Cooling air for a pump motor is blown in at the shaft's right end by this part, which turns clockwise at 1,400 rpm, seen from outside. The shaft is 9.98 mm thick with a flat 4 mm from its axis; an E-clip bears on the part's outer face, which is the datum. The crank, which sweeps a radius of 25.5 mm, comes within 9.5 mm of it on the inside, a grille stands 5.2 mm outside, and hooks of that grille leave a clear diameter of 75.6 mm. The air is up to 40 °C and the motor's warmth adds to it; 20,000 are needed a year, and the part must not work loose or rattle.

Injection moulding in PA6-GF30 makes blades and hub in one shot. Seven blades on a 72 mm circle leave 1.8 mm to the hooks. Each covers 36° and is pitched 20°; together they take 252°, so none overlaps the next and the mould opens straight, without slides.

The hub's D-bore is tight at the outer face, 9.9 mm on the 9.98 mm shaft, and widens slightly inward for draft. Nylon relaxes under a lasting press fit, more so when warm. The inner end of the sleeve is therefore slit into four fingers, 6.2 mm long, on which a bought spring ring fits and keeps them closed on the shaft and its flat. The sleeve is 9 mm long and stops short of the crank. The blades' pitch suits clockwise turning and pushes the air inward.

The model, in OpenSCAD:

```openscad
/* Right fan. Its D-bore is tight at the outer face, z = 0; at the inner end a spring ring closes four fingers on the shaft and its flat.
It blows toward -z, into the pump, when it turns clockwise, seen from +z. */

$fn = 96;
eps = 0.01;

TURN = -1;  // about +z: clockwise, seen from outside
SHAFT_D = 10;
FLAT = 4;
FAN_D = 72;
FAN_HUB_D = 27;
FAN_WALL = 2;
FAN_GRIP = 9;
FAN_TIGHT = 0.1;
FINGER_D = 13.5;
FINGER_L = 6.2;
FINGER_GAP = 1.5;
BLADES = 7;
BLADE_ARC = 36;
BLADE_PITCH = 20;
BLADE_T = 1.6;
BLADE_Z = -5;

function unit(v) = v / norm(v);
function point(corner) = [corner[0], corner[1]];

// The arc that rounds corner p between its neighbours a and b
function rounded(a, p, b, radius) =
    let (
        u = unit(a - p),
        v = unit(b - p),
        half = acos(u * v) / 2,
        centre = p + unit(u + v) * radius / sin(half),
        start = p + u * radius / tan(half) - centre,
        sweep = sign(u[1] * v[0] - u[0] * v[1]) * (180 - 2 * half),
        steps = ceil($fn * abs(sweep) / 360)
    )
    [for (i = [0:steps])
        let (t = i * sweep / steps)
        centre + [start[0] * cos(t) - start[1] * sin(t), start[0] * sin(t) + start[1] * cos(t)]];

// A round body from [radius, height] corners, about the z axis; a third number rounds that corner.
module spun(outline) {
    n = len(outline);
    rotate_extrude()
        polygon([
            for (i = [0:n - 1])
                let (corner = outline[i])
                each len(corner) == 3
                    ? rounded(point(outline[(i + n - 1) % n]), point(corner), point(outline[(i + 1) % n]), corner[2])
                    : [corner]
        ]);
}

hub = FAN_HUB_D / 2;
sleeve = FINGER_D / 2;
low = BLADE_Z - 3;
root = hub - 1;
tip = FAN_D / 2;
across = cos(BLADE_ARC / 2);
aside = sin(BLADE_ARC / 2);

module blade_outline() {
    difference() {
        offset(r = 3) offset(delta = -3)
            intersection() {
                circle(r = tip, $fn = 240);
                polygon([[0, 0], 2 * tip * [across, -aside], 2 * tip * [across, aside]]);
            }
        circle(r = root);
    }
}

module blade() {
    intersection() {
        translate([0, 0, -2 * FAN_GRIP])
            linear_extrude(3 * FAN_GRIP)
                blade_outline();
        translate([0, 0, BLADE_Z])
            rotate([TURN * BLADE_PITCH, 0, 0])
                cube([2 * FAN_D, FAN_D, BLADE_T], center = true);
    }
}

bore = (SHAFT_D - FAN_TIGHT) / 2;
flat = FAN_TIGHT / 2 - FLAT;
bore_growth = FAN_GRIP * tan(0.5);
mouth = bore_growth + 0.4;

module bore_outline() {
    intersection() {
        circle(r = bore);
        translate([flat, -bore]) square(2 * bore);
    }
}

// D-shaped cutter that widens by growth over its height, down to the inner end
module flared_bore(growth, height) {
    hull() {
        translate([0, 0, height - FAN_GRIP])
            linear_extrude(eps) bore_outline();
        translate([0, 0, -FAN_GRIP - eps])
            linear_extrude(eps) offset(r = growth) bore_outline();
    }
}

module finger_slot() {
    length = FINGER_D + 2;
    narrowing = 2 * FINGER_L * tan(1);
    translate([0, 0, -FAN_GRIP - eps])
        linear_extrude(FINGER_L + eps, scale = [1 - narrowing / length, 1 - narrowing / FINGER_GAP])
            square([length, FINGER_GAP], center = true);
}

difference() {
    union() {
        spun([
            [0, 0],
            [hub - 0.15, 0, 1.5],
            [hub, BLADE_Z],
            [hub - 0.1, low],
            [hub - FAN_WALL + 0.2, low],
            [hub - FAN_WALL, -FAN_WALL, 0.6],
            [sleeve + 0.07, -FAN_WALL, 0.6],
            [sleeve, -FAN_GRIP, 0.4],
            [0, -FAN_GRIP]
        ]);
        for (i = [0:BLADES - 1])
            rotate([0, 0, i * 360 / BLADES]) blade();
    }

    flared_bore(bore_growth, FAN_GRIP);
    flared_bore(mouth, mouth);  // chamfer at the inner end

    for (turn = [45, -45])
        rotate([0, 0, turn]) finger_slot();
}
```
